- Carries current, gas and wire from a MAG torch's body to its contact tip.
- Datum: the neck's upper end, on the torch's axis.
- Body: takes a 15 mm neck in a 15.1 mm bore. A soldered ferrule sits 30 to 42 mm below the datum.
- Tip holder: M12 stud, 15 mm long. Its seat lies 229.8 mm below the datum and 21.6 mm aside, tilted by 31 degrees.
- A 4 mm wire liner runs through, with the gas round it.
- An 18 mm insulating sleeve, then a nut with an 18.6 mm bore 12 mm long, are slid on from the end after bending.
- 350 A at 60% duty; air-cooled, close to the arc.
- 1,500 a year.

Current and heat both call for copper. 350 A at 60% duty heats like 271 A. A tube of 15 x 2.5 mm has 98 mm² of section, so it carries 2.8 A/mm². At the thread, 64 mm² remain and the figure is 4.3. The 10 mm bore leaves 66 mm² round the liner for gas.

One bend brings the tip to its place: 180 mm straight, 31 degrees at a radius of 50 mm, then 28 mm straight. The tail is that long because the M12 thread goes 18 mm deep and must stay clear of the bend.

The radius also has to let the nut pass. Over its 12 mm bore the sleeve's inner side, at a radius of 41 mm, bows by 12² / (8 x 41) = 0.44 mm, and the nut has 0.6 mm of play.

The tube is bent first and tapped afterwards, so that bending cannot distort the thread.

The model, in CadQuery:

```python
"""Torch neck. Z runs up the torch's axis; the datum, the neck's upper end, lies at Z = 2."""

import math

import cadquery as cq

NECK_TUBE, NECK_WALL, NECK_TOP, NECK_STRAIGHT, NECK_R, NECK_BEND, NECK_TAIL = 15, 2.5, 2, 180, 50, 31, 28
NECK_THREAD = 18

sin, cos = math.sin(math.radians(NECK_BEND)), math.cos(math.radians(NECK_BEND))
NECK_END = cq.Plane(
    origin=(
        NECK_R * (1 - cos) + NECK_TAIL * sin,
        0,
        NECK_TOP - NECK_STRAIGHT - NECK_R * sin - NECK_TAIL * cos,
    ),
    xDir=(cos, 0, sin),
    normal=(-sin, 0, cos),
)


def swan_neck(d, bore, top):
    bend = NECK_TOP - NECK_STRAIGHT
    path = (
        cq.Workplane("XZ")
        .moveTo(0, top)
        .lineTo(0, bend)
        .tangentArcPoint((NECK_R * (1 - cos), -NECK_R * sin), relative=True)
        .polarLine(NECK_TAIL, NECK_BEND - 90)
    )
    return cq.Workplane("XY", origin=(0, 0, top)).circle(d / 2).circle(bore / 2).sweep(path)


neck = swan_neck(NECK_TUBE, NECK_TUBE - 2 * NECK_WALL, NECK_TOP)
neck = neck.cut(cq.Workplane(NECK_END).circle(12 / 2).extrude(NECK_THREAD))

result = neck
```
